A robot arm's elbow housing swings on two ball bearings, 4 x 11 x 4 mm, and this piece carries both from the upper arm between them. Measured from the arm's mid-plane, the arm's two aluminium flanges lie 11 to 13 mm out, with a 6.5 mm hole in the near one and a 6.0 mm hole in the far one, and the piece can enter only from the near side. The bearings occupy 17.5 to 21.5 mm on each side, and only their inner races, 6.1 mm across, may be touched. Because the housing's width varies, the near bearing has to be held sideways while the far one stays free by 0.8 mm each way. The far bearing loads it with up to 190 N, the near one with 20 N. Students take the joint apart for service. 1,500 a year.

One shaft through both flanges keeps the two bearings in line, whatever the folds do. It is turned from 303 stainless, which presses into aluminium without the galling of aluminium on aluminium and keeps its threads through repeated service.

The far seat is 6.03 mm and the near one 6.53 mm, each 0.03 mm over its hole. The smaller part slips through the near flange, and both seats bite only over the last stretch. An 8 mm collar stops against the near flange.

On the near side a 6 mm neck, 0.5 mm long, meets the inner race alone, and a blind M4 thread takes the screw that clamps it. The far end stops 16.7 mm out, 0.8 mm short of its bearing; a blind M3 thread there takes a 4 mm shoulder screw on which the bearing floats.

The worst section is at the far flange: 190 N x 6.5 mm over 20 mm³ gives about 61 MPa.

The part in FreeCAD (millimetres):

```python
"""Elbow axle. Pressed through both flanges of the upper arm, up to its collar; z = 0 is the arm's mid-plane, and +Z points to the near side"""

import FreeCAD as App
import Part
from FreeCAD import Vector

T = 2
BORE_LEAD_IN = 0.3
TAP_RUN_OUT = 1.5  # drilled beyond a blind thread
RACE_STEP = 0.5  # a shoulder that touches the inner race only
PIVOT_BEARING = (4, 11, 4, 12.5, 1)  # F694
FLOAT = 0.8  # of a far bearing along its pin, each way: it takes up the error of the folds
ARM_W = 26
BOX_W = 41
AXLE_NEAR = BOX_W / 2 + PIVOT_BEARING[4] - PIVOT_BEARING[2]  # the near bearing is clamped on this end; the far one floats
AXLE_FAR = FLOAT - AXLE_NEAR
AXLE_COLLAR, AXLE_HOLES, AXLE_PRESS = 8, (6.5, 6), 0.03  # holes in the near and the far flange


def blind_thread(d, depth):
    """The room of a blind M3 or M4 hole and its tap drill, hanging from z = 0."""
    down = Vector(0, 0, -1)
    thread = Part.makeCylinder(d / 2, depth, Vector(0, 0, 0), down)
    drill = Part.makeCylinder({3: 2.5, 4: 3.3}[d] / 2, depth + TAP_RUN_OUT, Vector(0, 0, 0), down)
    return thread.fuse(drill).removeSplitter()


AXLE_NECK, AXLE_TAPPED = 6, 9.5
AXLE_SEATS = [d + AXLE_PRESS for d in AXLE_HOLES]
AXLE_STEP = ARM_W / 2 - T - 0.5

axle = Part.makeCylinder(AXLE_SEATS[1] / 2, AXLE_STEP - AXLE_FAR, Vector(0, 0, AXLE_FAR))
axle = axle.makeChamfer(BORE_LEAD_IN, [e for e in axle.Edges if abs(e.CenterOfMass.z - AXLE_FAR) < 1e-4])
axle = axle.multiFuse([
    Part.makeCylinder(d / 2, end - start, Vector(0, 0, start))
    for d, start, end in (
        (AXLE_SEATS[0], AXLE_STEP, ARM_W / 2),
        (AXLE_COLLAR, ARM_W / 2, AXLE_NEAR - RACE_STEP),
        (AXLE_NECK, AXLE_NEAR - RACE_STEP, AXLE_NEAR),
    )
]).removeSplitter()

near_thread = blind_thread(4, AXLE_TAPPED).translated(Vector(0, 0, AXLE_NEAR))
far_end = App.Placement(Vector(0, 0, AXLE_FAR), App.Rotation(Vector(1, 0, 0), 180))
far_thread = blind_thread(3, AXLE_TAPPED).transformed(far_end.toMatrix())
axle = axle.cut(near_thread).cut(far_thread)

result = axle
Part.show(result)
```
